Draws diesel from the lowest part of a generator set's welded steel tank. Coordinates in mm; z = 0 is the ground.

- Outlet: up through an 8.2 hole in the tank's lid at x = 270, y = 310. The lid lies at z = 246 to 250. A hose of 8 bore is pushed 22 onto the end and clipped.
- Inlet: in a sump from x = 803 to 1,009 with its floor at z = 33. Water settles there, so stay about 20 above it.
- Side wall: steel, inner face at y = 385, flat up to z = 242.
- Three baffles cross the tank between x = 410 and 725. Their top corners are cut off along y + z = 596; the way is free above that line.
- The lid is lowered on last.
- Flow: 15 litres an hour burnt, plus what the engine returns. The tank is shaken in transport.
- 300 a year.

The pipe has to pass three baffles and survive shaking, so I run it along the side wall and weld it there. That calls for steel. An 8 x 1 tube fits hose and lid directly, and its 6 bore carries 15 litres an hour at 0.15 m/s; four times that is still slow.

From its top at z = 285, 35 above the lid, it drops to z = 227, turns to the wall, runs along it to x = 840 and drops into the sump. At y = 381 it touches the wall. At z = 227 it passes the baffles' cut corners with 4.5 to spare and stays below the wall's upper bend.

The mouth is at z = 55, 22 above the floor, clear of settled water.

All three bends have a radius of 16, twice the diameter, so one bending tool does them. The upper end is straight and vertical, so the lid slips down over it before it is welded tight.

The part in build123d (millimetres):

```python
"""Suction pipe. The origin is the middle of its upper end, at x = 270, y = 310, z = 285 in the brief's coordinates."""

from build123d import *

WIDTH = 950
SIDE_Y = WIDTH / 2
SKID_H = 250
RAIL_W = 90
INNER_Y = SIDE_Y - RAIL_W
DIP_TUBES = ((270, 310), (270, 260))
DIP_D = 8
DIP_WALL = 1
DIP_TOP = 35
SUCTION_X, SUCTION_Z, SUCTION_RUN_Z, SUCTION_R = 840, 55, 227, 16  # its mouth, above the water that settles in the sump


def disc(diameter, at=(0, 0)):
    return Face(Wire.make_circle(diameter / 2, Plane((*at, 0))))


def ring(outer, inner, at=(0, 0)):
    return Face(disc(outer, at).outer_wire(), [disc(inner, at).outer_wire()])


def piped(section, radius, *points):
    """Sweeps a section along straights joined by bends of one radius."""
    with BuildLine(mode=Mode.PRIVATE) as path:
        FilletPolyline(*points, radius=radius)
    sweep(Plane(points[0], z_dir=Vector(points[1]) - Vector(points[0])) * section, path.wire())


SUCTION_Y = INNER_Y - DIP_D / 2
SUCTION_RUN = ((*DIP_TUBES[0], SKID_H + DIP_TOP), (*DIP_TUBES[0], SUCTION_RUN_Z), (DIP_TUBES[0][0], SUCTION_Y, SUCTION_RUN_Z),
               (SUCTION_X, SUCTION_Y, SUCTION_RUN_Z), (SUCTION_X, SUCTION_Y, SUCTION_Z))
bore = DIP_D - 2 * DIP_WALL
wall = DIP_WALL
radius = SUCTION_R
route = SUCTION_RUN

with BuildPart() as tube:
    piped(ring(bore + 2 * wall, bore), radius, *[Vector(p) - Vector(route[0]) for p in route])

result = tube.part
```
